Between base and deck of a delivery robot runs an open slot, through which a laser scanner looks all round. Four identical supports cross it and carry the whole mast. They stand at x ±130, y ±125 mm from the robot's centre, between two 6 mm steel plates whose facing sides are 73 mm apart; the scanner sits on the centreline at y −185. Plastic covers above and below leave 18 mm holes round each support. The hardest load is a 150 N push along y, 1,027 mm above the lower plate. Each support should hide as little of the view as possible and must not dazzle the scanner. 6,000 are needed a year.

The push makes 150 N x 1.027 m = 154 N m. Over the 250 mm between front and rear pairs that is 616 N, or 308 N of pull or thrust in each post. An M6 screw carries that at 308 / 20.1 = 15 MPa, so one screw at each end is plenty.

A plain round bar looks equally narrow from every side. At 16 mm it hides about 6 degrees of view at the near pair and 3 at the far pair, passes the covers' holes with 1 mm all round, and still gives the screws a broad, square seat.

I turn it from free-cutting steel to 73 mm, with an M6 thread 14 mm deep in each end and 0.5 mm chamfers. Both ends are alike, so it can't be fitted upside down. The surface is blackened, not zinc plated, because bright metal would throw the beam back.

The part in CadQuery (millimetres):

```python
"""Slot post, upright on its own axis; z = 0 is its lower end, on top of the lower plate."""

import math
import cadquery as cq

PITCH = {3: 0.5, 4: 0.7, 5: 0.8, 6: 1, 8: 1.25, 10: 1.5}
TAP_DRILL = {3: 2.5, 4: 3.3, 5: 4.2, 6: 5, 8: 6.8}
PLATE_T = 6  # each of the two plates
UPPER_Z = 205  # underside of the plate below the post, from the floor
UPPER_TOP = UPPER_Z + PLATE_T
POST_D = 16
END_THREAD = (6, 14)  # size and depth, in each end
LEAD_IN = 0.5
DECK_Z1 = 290
DECK_PLATE_Z = DECK_Z1 - PLATE_T


def turned(*points):
    """A solid of revolution about z through these (radius, z)."""
    return cq.Workplane("XZ").polyline(points).close().revolve(360, (0, 0, 0), (0, 1, 0))


def blind_thread(d, depth):
    """A tapped hole down from z = 0, with the drilled run-out and the drill's point under it."""
    r, drilled = TAP_DRILL[d] / 2, depth + 3 * PITCH[d]
    return turned((0, 0), (d / 2, 0), (d / 2, -depth), (r, -depth), (r, -drilled), (0, -drilled - r * math.tan(math.radians(20))))


d = POST_D
length = DECK_PLATE_Z - UPPER_TOP
end_thread = END_THREAD

thread = blind_thread(*end_thread)

result = (
    cq.Workplane("XY")
    .circle(d / 2)
    .extrude(length)
    .edges("%CIRCLE")
    .chamfer(LEAD_IN)
    .cut(thread.translate((0, 0, length)))
    .cut(thread.rotate((0, 0, 0), (1, 0, 0), 180))
)
```
